Fixed body of a vertical screw-driven slide. Datum: d from its mounting face, s from its centreline, h from its lower end, in mm.

- Mounting: M8 screws at s ±68, h 175 and 305, and s ±55, h 475; 8 mm dowels at s ±68, h 240.
- Two size 20 rails, 20 wide and 460 long, at s ±54, standing on d 50, from h 15 to 475; M5 screws every 60.
- Bearing block, 60 wide, standing on d 12 from h 403 to 462.5: M6 screws at s ±22.5, h 413 and 445; 6 mm dowels at s ±22.5, h 429. Screw axis at d 57; force up to 4 kN.
- End plates lie 525 apart, each on M5 screws at d 6, s ±60, and d 44, s ±70, and 6 mm dowels at d 7, s ±38. Limit switches: M3 at s ±11, h 107 and 368.
- A moving table passes at d 80.
- It carries 55 kg, centred 240 in front of the rails.
- 40 a year.

Rails, bearing block and end plates must line up with one screw, so one body holds them all. The section is constant over 525 mm, which suits an extruded 6063-T6 profile.

It is 170 mm wide. Two hollow ledges carry the rails, with a channel 68 mm wide between them for screw and nut. The chambers save weight; 12 mm remains above and below them for the M5 and M8 threads. Side walls rise to d 68, 12 mm short of the table.

The profile leaves 2 mm to mill at each seat. Rail seats, bearing seat and both ends are cut in one set-up, so they share one alignment. The seats' edges locate the rails.

Two 6 mm dowels can take the screw's 4 kN at 4,000/(2 x 28) = 71 N/mm² in shear. Holes are made in a jig, including six spare M8 threads in the back. The part is anodised.

CAD program (CadQuery, mm):

```python
"""Z base. The module's back lies on x = 0. Rail seats, bearing block's seat and both ends are milled in one set-up."""

import cadquery as cq

UP, DOWN, RIGHT, LEFT, BACK, FRONT = (0, 0, 1), (0, 0, -1), (1, 0, 0), (-1, 0, 0), (0, 1, 0), (0, -1, 0)
BOTH = (-1, 1)
PITCH = {3: 0.5, 5: 0.8}
CORE = {3: 2.5, 5: 4.2}
LEAD_IN = 0.5
PRESS, SLIP = -0.03, 0.02  # reamed holes that hold a dowel, and that slide onto it
SEAT, SEAT_R = 2, 6.5  # milled guide seats: depth, which is the datum edge's height, and corner radius
RAIL_20_W, RAIL_20_PITCH = 20, 60
SWITCH_HOLES = 22
Z_RANGE = (-130, 70)
Z_W, Z_ENDS, Z_END_T = 170, (1410, 1965), 15
Z_BASE_Z, Z_BASE_L = Z_ENDS[0] + Z_END_T, Z_ENDS[1] - Z_ENDS[0] - 2 * Z_END_T
Z_FLOOR = 12
Z_LEDGE = 50
Z_WALL = 68
Z_MOUNT_Y, Z_DOWEL_Z, Z_SPARE_Z = 68, 1665, (1470, 1535, 1795)
Z_MOUNT_SCREWS = [(s * y, z) for s in BOTH for y, z in ((Z_MOUNT_Y, 1600), (Z_MOUNT_Y, 1730), (55, 1900))]
Z_SPARE_HOLES = [(s * Z_MOUNT_Y, z) for s in BOTH for z in Z_SPARE_Z]
Z_END_SCREWS = [(x, s * y) for x, y in ((6, 60), (44, 70)) for s in BOTH]
Z_END_DOWELS = [(7, s * 38) for s in BOTH]
Z_RAIL_Z, Z_RAIL_L, Z_RAIL_GAP = 1670, 460, 108
SCREW_TOP = 1870
BEARING_BLOCK_W = 60
BEARING_BLOCK_Z = (-42, 17.5)
BEARING_BLOCK_SCREWS, BEARING_BLOCK_DOWELS = ([(s * 22.5, z) for s in BOTH for z in rows] for rows in ((-32, 0), (-16,)))
NUT_Z = 1665
NUT_BLOCK = (62, 55)
Z_SWITCH_Z = (NUT_Z + Z_RANGE[0] - 3, NUT_Z + NUT_BLOCK[1] + Z_RANGE[1] + 3)


def at(x=0, y=0, z=0, way=UP):
    """A workplane whose z axis points along way."""
    return cq.Workplane(cq.Plane((x, y, z), BACK if way[0] else RIGHT, way))


def mirrored(half):
    """Completes an outline that is symmetric about its v axis."""
    return half + [(-u, v) for u, v in reversed(half)]


def turned(place, points, profile):
    """Revolves corners (diameter, z) about the place's z axis, at each point."""
    section = cq.Workplane("XZ").polyline([(d / 2, z) for d, z in profile]).close()
    tool = section.revolve(360, (0, 0), (0, 1)).val()
    return place.pushPoints(points).eachpoint(lambda loc: tool.moved(loc), True)


def tapped(place, points, d, depth):
    """A thread right through a wall."""
    return place.pushPoints(points).circle(d / 2).extrude(-depth)


def tapped_blind(place, points, d, depth):
    """A blind thread; its core hole goes three pitches deeper."""
    core, deep = CORE[d], depth + 3 * PITCH[d]
    return turned(place, points, [(0, 0), (d, 0), (d, -depth), (core, -depth), (core, -deep), (0, -deep - 0.3 * core)])


def reamed(place, points, d, depth, blind=False):
    """Dowel holes with their lead-ins; a blind one ends in the drill's point."""
    return turned(place, points, [(0, 0), (d + 2 * LEAD_IN, 0), (d, -LEAD_IN), (d, -depth), (0, -depth - 0.3 * d * blind)])


def rail_holes(pitch, length):
    count = int(length // pitch) + 1
    return [pitch * (k - (count - 1) / 2) for k in range(count)]


y, ledge, floor = Z_W / 2, Z_LEDGE + SEAT, Z_FLOOR + SEAT
across = cq.Plane((0, 0, 0), FRONT, UP)
grooves = [corner for x in (9, 28, 52) for corner in ((y, x), (y - 2, x), (y - 2, x + 5), (y, x + 5))]
pad = at(Z_FLOOR, 0, SCREW_TOP - Z_BASE_Z, RIGHT)
rails = at(Z_LEDGE, 0, Z_RAIL_Z - Z_BASE_Z, RIGHT)
ends = (at(z=Z_BASE_L), at(way=DOWN))

base = (
    cq.Workplane(across)
    .polyline(mirrored([(y, 0), *grooves, (y, Z_WALL), (y - 7, Z_WALL), (y - 7, ledge), (34, ledge), (34, floor)]))
    .close()
    .extrude(Z_BASE_L)
)
for s in BOTH:
    base = base.cut(
        at(Z_LEDGE / 2, s * 59).rect(Z_LEDGE - 2 * Z_FLOOR, 34).extrude(Z_BASE_L).edges("|Z").fillet(2)
    )
    # A milled seat along z; what lies in it is pushed against the datum edge at +y.
    base = base.cut(
        rails.center(s * Z_RAIL_GAP / 2 - 0.5, 0)
        .rect(RAIL_20_W + 1, Z_RAIL_L + 2 * SEAT_R)
        .extrude(SEAT)
        .edges("|X")
        .fillet(SEAT_R)
    )
low, high = BEARING_BLOCK_Z
base = base.cut(
    pad.center(0, (low + high) / 2)
    .rect(BEARING_BLOCK_W + 2, high - low + 2 * SEAT_R)
    .extrude(SEAT)
    .edges("|X")
    .fillet(SEAT_R)
)

rail_screws = [(s * Z_RAIL_GAP / 2, z) for s in BOTH for z in rail_holes(RAIL_20_PITCH, Z_RAIL_L)]
base = base.cut(tapped(rails, rail_screws, 5, Z_FLOOR))
base = base.cut(tapped(at(Z_FLOOR, 0, -Z_BASE_Z, RIGHT), Z_MOUNT_SCREWS + Z_SPARE_HOLES, 8, Z_FLOOR))
base = base.cut(
    reamed(at(0, 0, Z_DOWEL_Z - Z_BASE_Z, LEFT), [(s * Z_MOUNT_Y, 0) for s in BOTH], 8 + SLIP, Z_FLOOR)
)
base = base.cut(tapped(pad, BEARING_BLOCK_SCREWS, 6, Z_FLOOR))
base = base.cut(reamed(pad, BEARING_BLOCK_DOWELS, 6 + PRESS, Z_FLOOR))
switch_screws = [(s * SWITCH_HOLES / 2, z) for z in Z_SWITCH_Z for s in BOTH]
base = base.cut(tapped_blind(at(floor, 0, -Z_BASE_Z, RIGHT), switch_screws, 3, 9))
for end in ends:
    base = base.cut(tapped_blind(end, Z_END_SCREWS, 5, 13))
    base = base.cut(reamed(end, Z_END_DOWELS, 6 + PRESS, 13, blind=True))

result = base
```
